This hub is the head-end pivot of a sheet-metal lifting link. One design must serve two links of the same arm.

All positions are from the hub's middle. A flanged plain bush goes into each end: 34 mm outside diameter, with 24 mm inside the hub and a 2 mm flange against its end face. The flanges' outer faces must be 148 mm apart, to run between fixed bosses with 0.5 mm a side.

The hub joins sheets with 44.2 mm holes. In one link they lie between 52.5 and 60 mm on each side, in the other between 63 and 68 mm. Both bushes must line up once the link is finished, and be parallel to the pivot at its far end, 1,200 mm away.

One bush may carry 50 kN. Water and detergent reach the hub, and weight matters. Two go into each arm, 120 a year.

The hub has to weld to stainless sheets, so it is 304 hollow bar, turned to 144 mm long. With two 2 mm flanges that makes the 148 mm.

The ends keep the full 44 mm diameter for 28 mm. That covers the sheets of both links and the whole length of each bush, with a 5 mm wall round it. The sheets stand close to the bushes' middles, so the load passes almost straight from bush to sheet and the part between carries little. There the outside is waisted to 38 mm with 6 mm ramps, which leaves 2 mm of wall and saves about 0.25 kg.

Welding pulls the hub out of line. The bore is therefore turned to only 33 mm at first, which leaves 0.5 mm a side. After welding it is bored in line and reamed to the 34 mm that the model shows, with the link in a jig that sets both pivots parallel and 1,200 mm apart. A reamer alone would follow the old hole. A 0.8 mm chamfer at each end leads the bushes in.

The model, in FreeCAD:

```python
"""Link hub."""

import FreeCAD as App
import Part
from FreeCAD import Vector

LEAD_IN = 0.8
HUB_D, HUB_BORE, HUB_L = 44, 34, 144
HUB_WAIST_D, HUB_WAIST_L, WAIST_RAMP = 38, 88, 6


def half_section(*points):
    """The half section of a turned piece, through (radius, z) or (radius, z, chamfer)."""
    outline = []
    for before, here, after in zip(points[-1:] + points[:-1], points, points[1:] + points[:1]):
        at = Vector(here[0], 0, here[1])
        if len(here) > 2:
            for other in (before, after):
                direction = (Vector(other[0], 0, other[1]) - at).normalize()
                outline.append(at + direction * here[2])
        else:
            outline.append(at)
    return Part.Face(Part.makePolygon(outline + outline[:1]))


def hub_section(length):
    bore, r, waist, h, w = HUB_BORE / 2, HUB_D / 2, HUB_WAIST_D / 2, length / 2, HUB_WAIST_L / 2
    return half_section((bore, -h, LEAD_IN), (r, -h, 0.3), (r, -w), (waist, WAIST_RAMP - w), (waist, w - WAIST_RAMP), (r, w), (r, h, 0.3), (bore, h, LEAD_IN))


hub = hub_section(HUB_L).revolve(Vector(0, 0, 0), Vector(0, 0, 1), 360)

result = hub
Part.show(result)
```
